Lid for a pool robot's sealed electronics box; 0.3 bar outside, 60,000 a year. Datum: pump axis, box rim; x aft, z up.

- Rim opening: x −26 to 162, y ±118. Gasket 2.5–4.9 mm outside it. 3.5 mm screws: x −12, 30, 72, 114 at y ±128; x −36, 172 at y 0, ±54, ±104; (165, ±125).
- Box posts: x 86, y 0, ±60; each top is a T of 2 mm webs at z 0, 11 mm along x (80 to 91) and 10 mm along y (at x 91).
- Pump motor, 48 × 44 mm, top at z 32, cooled through a 1 mm pad; plate screws (0, ±33), z −12.
- Shaft-seal carrier: 22 mm spigot, 22 × 2 O-ring, face z 48, screws (±19, 0).
- Pump duct feet: (±30.5, ±36), z 15.
- Ten M8 sockets and an M8 vent, z 15: x 70, y 24, −8, −24; x 101 and 119, y ±8, ±24. Foam seal round the rear eight.
- Underneath: air pump screws (92 and 128, −72), z −3; valves at z 12, screws (145, ±26), 8 mm ports (145; 0, ±14).

Water at 0.3 bar on the area inside the gasket, 193 × 241 mm, presses with 1.4 kN. I mould the lid in PP-GF30, which is stiff and takes up little water, as a 3 mm plate with ribs 7.5 mm high both ways. One rib runs along the line of the box's posts, and a bearer under the plinth rests on the middle one. There the bearer's 2.15 mm edge alone would only cross the post's 2 mm web, on 4.3 mm². The post's share of the lid, about 94 × 60 mm, brings 170 N, so 39 MPa, about twice what PP-GF30 bears for long. So the bearer has a cross rib 11 mm long and 2.4 mm thick along that web, which brings this down to 8 MPa. It runs from the plinth's roof down to z 0, as a low foot would lock the lid in its mould.

The pump motor stands in a round tower with a 3 mm wall, so its heat passes through the pad into wet plastic. The tower's neck holds the seal carrier and has a step for its O-ring. The carrier's two screw bosses stand only 0.6–0.9 mm from the neck over a depth of 12.7 mm, which by itself would leave too thin a wall of steel in the mould. So a web 4 mm wide joins each boss to the neck; the steel beside it is 1.6 mm thick at its narrowest and widens outward.

A plinth of 103 × 74 mm lifts the sockets and the vent to z 15 and gives the foam seal a flat land. Each socket hole is 8.2 mm with a shallow O-ring seat on top; the three valve ports have theirs underneath.

A low rim fits inside the box with 0.2 mm of play and centres the lid. Screw bosses carry duct, pump plate, air pump and valves.

CAD program (CadQuery, mm):

```python
"""Box lid. x and y are the brief's; z is 104 higher, so the box's rim lies at 104."""

import math
import cadquery as cq

DRAFT = 1.0
FINE_DRAFT = 0.6
SIDES = (1, -1)
BIG = dict(d=3.5, length=13, head=6.6, high=2.9, pilot=2.8, clear=4.0, boss=7.5)
SMALL = dict(d=2.9, length=9.5, head=5.5, high=2.4, pilot=2.3, clear=3.4, boss=6.2)
BOX_FRONT = -26
BOX_REAR = 162
BOX_Y = 118
BOX_TOP = 104
BOX_WALL = 3
BOX_R = 6
BOX_SCREWS = [(x, (BOX_Y + 10) * s) for x in (-12, 30, 72, 114) for s in SIDES] + [(x, y) for x in (BOX_FRONT - 10, BOX_REAR + 10) for y in (-104, -54, 0, 54, 104)] + [(BOX_REAR + 3, (BOX_Y + 7) * s) for s in SIDES]
CARRIER_D = 22
CARRIER_EAR = 19
LID_POST_X, LID_POST_YS = 86, (-60, 0, 60)  # carry the water's pressure from lid to floor
PLINTH_FRONT = 58
PLINTH_REAR = 161
PLINTH_Y = 37
PLINTH_Z = 119
AIR_X = 110
AIR_Y = -72
AIR_Z = 101
AIR_EAR = 18
VALVE_X = 145
VALVE_EAR = 26
VALVE_PORTS = {"right": 14, "intake": 0, "left": -14}
SOCKET_ROWS = {70: ("floor door", None, "floor sonar", "front sonar"), 101: ("skimmer door", "antenna", "panel", "vent"), 119: ("right jet", "tail", "button", "left jet")}  # the first row lies outside the foam seal
SOCKETS = {name: (x, y) for x, row in SOCKET_ROWS.items() for name, y in zip(row, (24, 8, -8, -24)) if name}
PUMP_D, PUMP_Z, PUMP_LENGTH, PUMP_PLATE_Y, TOWER_TOP = 48, 92, 44, 33, 152
DUCT_LEG_X = 30.5
DUCT_LEG_Y = 36
DUCT_FOOT_Z = 119


def slope(degrees):
    return math.tan(math.radians(degrees))


def prism(x0, x1, y0, y1, start, end, draft=0, r=0):
    """A rectangle extruded along z from start to end, its sides leaning in by the draft."""
    plan = cq.Sketch().rect(x1 - x0, y1 - y0)
    if r:
        plan = plan.vertices().fillet(r).reset()
    origin = ((x0 + x1) / 2, (y0 + y1) / 2, start)
    return cq.Workplane("XY", origin=origin).placeSketch(plan).extrude(end - start, taper=draft)


def rods(places, d, start, end, draft=0):
    """Round bosses or holes, d across at their start."""
    return cq.Workplane("XY", origin=(0, 0, start)).pushPoints(places).circle(d / 2).extrude(end - start, taper=draft)


def bosses(places, screw, foot, top):
    return rods(places, screw["boss"], top, foot, -FINE_DRAFT)


def pilots(places, screw, mouth, floor):
    return rods(places, screw["pilot"], mouth, floor, FINE_DRAFT)


def box_plan(start, end, draft=0, grow=0):
    """The box's outline, offset outward by grow and extruded."""
    return prism(BOX_FRONT - grow, BOX_REAR + grow, -BOX_Y - grow, BOX_Y + grow, start, end, draft, BOX_R + grow)


LID_TOP = BOX_TOP + BOX_WALL
FLANGE = 14.5
AIR_SCREWS = [(AIR_X + AIR_EAR * s, AIR_Y) for s in SIDES]
VALVE_SCREWS = [(VALVE_X, VALVE_EAR * s) for s in SIDES]
SPIGOTS, VALVE_Z = [(VALVE_X, y) for y in VALVE_PORTS.values()], PLINTH_Z - BOX_WALL
DUCT_SCREWS = [(DUCT_LEG_X * a, DUCT_LEG_Y * b) for a in SIDES for b in SIDES]
PUMP_PLATE_SCREWS = [(0, PUMP_PLATE_Y * s) for s in SIDES]
TOWER_SCREWS = [(CARRIER_EAR * s, 0) for s in SIDES]
SOCKET_D = 8
O_RING_SEAT = 1.15


def plinth(inset):
    """Lifts the sockets and the vent, and stiffens the middle of the lid."""
    return prism(PLINTH_FRONT + inset, PLINTH_REAR - inset, -PLINTH_Y + inset, PLINTH_Y - inset, PLINTH_Z - inset, BOX_TOP, -DRAFT, 8 - inset)


roof = PUMP_Z + PUMP_LENGTH + 0.3
along = [(BOX_FRONT - 2, end, y * s - 1.2, y * s + 1.2) for y, end in ((PLINTH_Y - 1.5, PLINTH_FRONT + 8), (LID_POST_YS[-1], BOX_REAR + 2), (88, BOX_REAR + 2)) for s in SIDES] + [(0, PLINTH_FRONT + 1, -1.2, 1.2)]
across = [(x - 1.2, x + 1.2, -BOX_Y - 2, BOX_Y + 2) for x in (DUCT_LEG_X, LID_POST_X, AIR_X + AIR_EAR)]

# under the plinth, on the middle post; the short one lies along the post's web
cavity = (
    plinth(BOX_WALL)
    .cut(prism(LID_POST_X - 1.2, LID_POST_X + 1.2, -PLINTH_Y + 1, PLINTH_Y - 1, VALVE_Z, BOX_TOP, FINE_DRAFT))
    .cut(prism(LID_POST_X - 6, LID_POST_X + 5, -1.2, 1.2, VALVE_Z, BOX_TOP, FINE_DRAFT))
)

lip = (
    box_plan(BOX_TOP, BOX_TOP - 3, 8, -0.2)
    .cut(box_plan(BOX_TOP - 3, BOX_TOP, grow=-2.2))
    .cut(prism(BOX_FRONT - 1, 0, -20, 20, 0, BOX_TOP))
)

# webs that join the carrier's screw bosses to the neck
spread = 2 * (TOWER_TOP - roof) * slope(FINE_DRAFT)
webs = (
    cq.Workplane("XY", origin=(0, 0, roof))
    .rect(2 * CARRIER_EAR + spread, 4 + spread)
    .extrude(TOWER_TOP - roof, taper=FINE_DRAFT)
)

# The pump's room, the neck, and the bore for a carrier with the step for its O-ring.
pump_r = (PUMP_D + 1) / 2
bore_r = (CARRIER_D + 0.4) / 2
step_r = (CARRIER_D + 3.2) / 2
tower_bore = (
    cq.Workplane("XZ")
    .polyline([
        (0, BOX_TOP),
        (pump_r + (roof - BOX_TOP) * slope(DRAFT), BOX_TOP),
        (pump_r, roof),
        (16.2 / 2, roof),
        (16.2 / 2, roof + BOX_WALL),
        (bore_r - (TOWER_TOP - roof - BOX_WALL) * slope(FINE_DRAFT), roof + BOX_WALL),
        (bore_r - 2.8 * slope(FINE_DRAFT), TOWER_TOP - 2.8),
        (step_r, TOWER_TOP - 2.8),
        (step_r, TOWER_TOP - 0.4),
        (step_r + 0.4, TOWER_TOP),
        (0, TOWER_TOP),
    ])
    .close()
    .revolve(360, (0, 0, 0), (0, 1, 0))
)

lid = box_plan(BOX_TOP, LID_TOP, grow=FLANGE).union(lip).union(plinth(0))
for rib in along + across:
    lid = lid.union(prism(*rib, LID_TOP, LID_TOP + 7.5, DRAFT))

lid = (
    lid
    .union(rods([(0, 0)], PUMP_D + 7, roof + BOX_WALL, BOX_TOP, -DRAFT))
    .union(rods([(0, 0)], CARRIER_D + 8, TOWER_TOP, roof, -FINE_DRAFT))
    .union(webs)
    .union(bosses(TOWER_SCREWS, SMALL, roof, TOWER_TOP))
    .union(bosses(DUCT_SCREWS, BIG, LID_TOP, DUCT_FOOT_Z))
    .union(bosses(PUMP_PLATE_SCREWS, SMALL, BOX_TOP, PUMP_Z))
    .union(bosses(AIR_SCREWS, SMALL, BOX_TOP, AIR_Z))
    .union(bosses(AIR_SCREWS, SMALL, LID_TOP, AIR_Z + 10.5))
    .union(bosses(VALVE_SCREWS, SMALL, PLINTH_Z, VALVE_Z + 10.5))
)

lid = (
    lid
    .cut(cavity)
    .cut(tower_bore)
    .cut(pilots(TOWER_SCREWS, SMALL, TOWER_TOP, roof + 3))
    .cut(pilots(DUCT_SCREWS, BIG, DUCT_FOOT_Z, LID_TOP - 0.5))
    .cut(pilots(PUMP_PLATE_SCREWS, SMALL, PUMP_Z, BOX_TOP))
    .cut(rods(BOX_SCREWS, BIG["clear"], BOX_TOP, LID_TOP))
    .cut(pilots(AIR_SCREWS, SMALL, AIR_Z, AIR_Z + 8.3))
    .cut(pilots(VALVE_SCREWS, SMALL, VALVE_Z, VALVE_Z + 8.3))
    .cut(rods(list(SOCKETS.values()) + SPIGOTS, SOCKET_D + 0.2, VALVE_Z, PLINTH_Z))
    .cut(rods(list(SOCKETS.values()), SOCKET_D + 3.8, PLINTH_Z - O_RING_SEAT, PLINTH_Z))
    .cut(rods(SPIGOTS, SOCKET_D + 3.8, VALVE_Z, VALVE_Z + O_RING_SEAT))
)

result = lid
```
